This is the drive-end closure of a servo motor, and it also mounts the motor on a gearbox. Count from the mounting face, plus toward the motor. The gearbox offers an 80 mm pilot bore 10.5 mm deep, then a 68 mm hole, and M8 screws at (±44, ±56) that run the motor's full length. The motor housing, 124 by 148 mm, starts at +12 with a 109.9 mm bore. A wire way 8 mm wide runs along that bore on the -y side, open at the joint, and reaches 61 mm from the axis. A brake of 92 mm diameter bolts on at +16 by three M4 screws on a 41 mm radius, and an earth wire needs a screw beside it. The shaft runs in a 25 × 47 × 12 bearing and a 25 × 40 × 7 lip seal. Its pinion spans -49 to -25 and pushes sideways with up to 1.8 kN. Gear oil must stay out of the motor, and coolant out of both joints. We build 1,600 a year.

The pinion hangs in front of the bearing, so every millimetre between them lets the shaft lean. I carry the bearing forward in a nose that passes through the gearbox's hole: 60 across, with 4 clear all round, and ending 3 short of the pinion. The bearing's middle is then at -6, 31 from the pinion's. Set behind the mounting face it would be 43 or more.

The seal sits in the nose's mouth, with a 3 mm web between it and the bearing.

Pilot, bearing seat and housing spigot must share one axis. I mill the shield from 6061-T6 plate in two set-ups, which needs no tooling. The pilot is 79.96 with a groove for a 2.5 mm O-ring, and a second ring lies in the housing joint. Two sunk M5 screws hold the motor together while its long screws are out. The brake and earth threads are blind, so no oil path opens through them.

CAD program (FreeCAD, mm):

```python
"""Front shield."""

import FreeCAD as App
import Part
from FreeCAD import Vector
from math import cos, radians, sin, sqrt


def ring_of(radius, angles, centre=(0, 0)):
    return [(centre[0] + radius * cos(radians(a)), centre[1] + radius * sin(radians(a))) for a in angles]


def both_sides(*spots):
    return [(x, side * y) for x, y in spots for side in (1, -1)]


def four_ways(x, y, centre=0):
    return both_sides((centre + x, y), (centre - x, y))


LEAD_IN = 0.5
SLIP = 0.04
SHIELD_SLIP = 0.1
PITCH = {3: 0.5, 4: 0.7, 5: 0.8, 6: 1, 8: 1.25, 10: 1.5, 12: 1.75, 16: 1.5, 36: 1.5}  # M16 and M36 are fine threads
CLEARANCE_HOLE = {3: 3.4, 4: 4.5, 5: 5.5, 6: 6.6, 8: 9, 10: 11, 12: 13.5}
RUN_OUT = 2.5  # pitches drilled beyond a blind thread
THREAD = {"cover": 11, "post": 19, "cup": 10, "lid": 21, "forearm": 20, "zero": 8, "reducer": 17, "tie": 15, "hub": 16, "top plate": 10,
          "brake": 9, "resolver": 8, "shield": 11, "cap": 7, "lift": 13, "shaft end": 11, "tool": 18}
BARREL, BARREL_CORNER, BARREL_R = (62, 74), (52, 64), 12
TIE_SCREWS = four_ways(44, 56)
SHIELD_SCREWS, SHIELD_SINK = [(32, 63), (-32, -63)], (10, 5.5)  # they keep a motor together while its tie screws are out
CASING_RING_R = 58.5
CASING_RING_STRAIGHT = 10
CASING_GROOVE = (2.5, 1.5)
HOUSING_Z = (12, 129)
MOTOR_PILOT_D, MOTOR_PILOT_L, SPIGOT_L = 80, 10, 4
MOTOR_NOSE_D, MOTOR_NOSE_Z = 60, -22  # it carries the front bearing close to the pinion
STATOR_D = 110
STATOR_SEAT_D = STATOR_D - 0.1  # shrunk on
MOTOR_BEARING = (25, 47, 12)
FRONT_BEARING_Z = -12
MOTOR_SEAL = (25, 40, 7)
MOTOR_SEAL_Z = MOTOR_NOSE_Z + MOTOR_SEAL[2]
BRAKE_SCREWS = ring_of(41, (0, 120, 240))
EARTH_SCREWS = ring_of(50.5, (30,))
GROOVE_W = 3.2
GROOVE_DEPTH = 2


def lathe(*points):
    """Revolves an outline of (radius, z) about z."""
    outline = [Vector(r, 0, z) for r, z in points]
    face = Part.Face(Part.makePolygon(outline + outline[:1]))
    return face.revolve(Vector(0, 0, 0), Vector(0, 0, 1), 360)


def bore(spots, d, start, end, lead_in=0):
    """Round holes from start to end along z, with a chamfer at the mouth."""
    way = 1 if end > start else -1
    mouth = [(d / 2 + lead_in, start), (d / 2, start + way * lead_in)] if lead_in else [(d / 2, start)]
    hole = lathe((0, start), *mouth, (d / 2, end), (0, end))
    return [hole.translated(Vector(x, y, 0)) for x, y in spots]


def tap_drill(size):
    return round(size - PITCH[size] + 0.001, 1)


def tapped(spots, size, start, depth):
    """Blind threads from start; depth carries the direction."""
    run_out = RUN_OUT * PITCH[size] * (1 if depth > 0 else -1)
    return bore(spots, size, start, start + depth) + bore(spots, tap_drill(size), start, start + depth + run_out)


def barrel():
    """The motors' section: four arcs with rounded corners."""
    (x, y), (cx, cy) = BARREL, BARREL_CORNER
    side_r = (cy ** 2 + (x - cx) ** 2) / (2 * (x - cx))
    top_r = (cx ** 2 + (y - cy) ** 2) / (2 * (y - cy))
    side_centre, top_centre = Vector(x - side_r, 0, 0), Vector(0, y - top_r, 0)

    # the corner's centre lies BARREL_R inside both arcs
    between = top_centre - side_centre
    distance = between.Length
    along = between * (1 / distance)
    across = Vector(-along.y, along.x, 0)
    a = ((side_r - BARREL_R) ** 2 - (top_r - BARREL_R) ** 2 + distance ** 2) / (2 * distance)
    h = sqrt((side_r - BARREL_R) ** 2 - a ** 2)
    centre = side_centre + along * a + across * h
    p = side_centre + (centre - side_centre) * (side_r / (side_r - BARREL_R))
    q = top_centre + (centre - top_centre) * (top_r / (top_r - BARREL_R))
    outward = (p - centre) + (q - centre)
    m = centre + outward * (BARREL_R / outward.Length)

    edges = []
    for side in (1, -1):
        for points in (
            [(p.x, -p.y), (x, 0), (p.x, p.y)],
            [(p.x, p.y), (m.x, m.y), (q.x, q.y)],
            [(q.x, q.y), (0, y), (-q.x, q.y)],
            [(-q.x, q.y), (-m.x, m.y), (-p.x, p.y)],
        ):
            edges.append(Part.Arc(*[Vector(side * u, side * v, 0) for u, v in points]).toShape())
    return Part.Face(Part.Wire(edges))


def oval(z, radius):
    """The line of a motor's casing rings, which goes round the wire way."""
    s = CASING_RING_STRAIGHT / 2
    a, b = Vector(radius, -s, z), Vector(radius, s, z)
    c, d = Vector(-radius, s, z), Vector(-radius, -s, z)
    return Part.Face(Part.Wire([
        Part.LineSegment(a, b).toShape(),
        Part.Arc(b, Vector(0, s + radius, z), c).toShape(),
        Part.LineSegment(c, d).toShape(),
        Part.Arc(d, Vector(0, -s - radius, z), a).toShape(),
    ]))


def stepped(*steps):
    """A shaft's outline from (diameter, from, to) in rising z, with a lead-in at each outer corner."""
    points = [(0, steps[0][1])]
    for k, (d, low, high) in enumerate(steps):
        r = d / 2
        points += [(r - LEAD_IN, low), (r, low + LEAD_IN)] if k == 0 or steps[k - 1][0] < d - 2 * LEAD_IN else [(r, low)]
        points += [(r, high - LEAD_IN), (r - LEAD_IN, high)] if k == len(steps) - 1 or steps[k + 1][0] < d - 2 * LEAD_IN else [(r, high)]
    return [*points, (0, steps[-1][2])]


SHAFT_HOLE_D, GROOVE_Z = 36, -6.6


def casing_groove(level, way):
    width, depth = CASING_GROOVE
    sweep = Vector(0, 0, way * depth)
    outer = oval(level, CASING_RING_R + width / 2).extrude(sweep)
    return outer.cut(oval(level, CASING_RING_R - width / 2).extrude(sweep))


face = HOUSING_Z[0] + SPIGOT_L
shield = barrel().extrude(Vector(0, 0, HOUSING_Z[0]))
shield = shield.fuse(lathe(*stepped((MOTOR_NOSE_D, MOTOR_NOSE_Z, -MOTOR_PILOT_L), (MOTOR_PILOT_D - SLIP, -MOTOR_PILOT_L, 1))))
shield = shield.fuse(lathe(*stepped((STATOR_SEAT_D - SHIELD_SLIP, 1, face)))).removeSplitter()

inner = MOTOR_PILOT_D / 2 - GROOVE_DEPTH
cuts = [lathe((inner, GROOVE_Z), (45, GROOVE_Z), (45, GROOVE_Z + GROOVE_W), (inner, GROOVE_Z + GROOVE_W))]
cuts += bore([(0, 0)], MOTOR_SEAL[1], MOTOR_NOSE_Z, MOTOR_SEAL_Z, lead_in=LEAD_IN)
cuts += bore([(0, 0)], MOTOR_BEARING[1], face, FRONT_BEARING_Z, lead_in=LEAD_IN)
cuts += bore([(0, 0)], SHAFT_HOLE_D, MOTOR_NOSE_Z, face)
cuts += bore(TIE_SCREWS, CLEARANCE_HOLE[8], 0, face)
cuts += bore(SHIELD_SCREWS, CLEARANCE_HOLE[5], 0, face)
cuts += bore(SHIELD_SCREWS, SHIELD_SINK[0], 0, SHIELD_SINK[1])
cuts += tapped(BRAKE_SCREWS + EARTH_SCREWS, 4, face, -THREAD["brake"])
cuts.append(casing_groove(HOUSING_Z[0], -1))
for tool in cuts:
    shield = shield.cut(tool)

result = shield.removeSplitter()
Part.show(result)
```
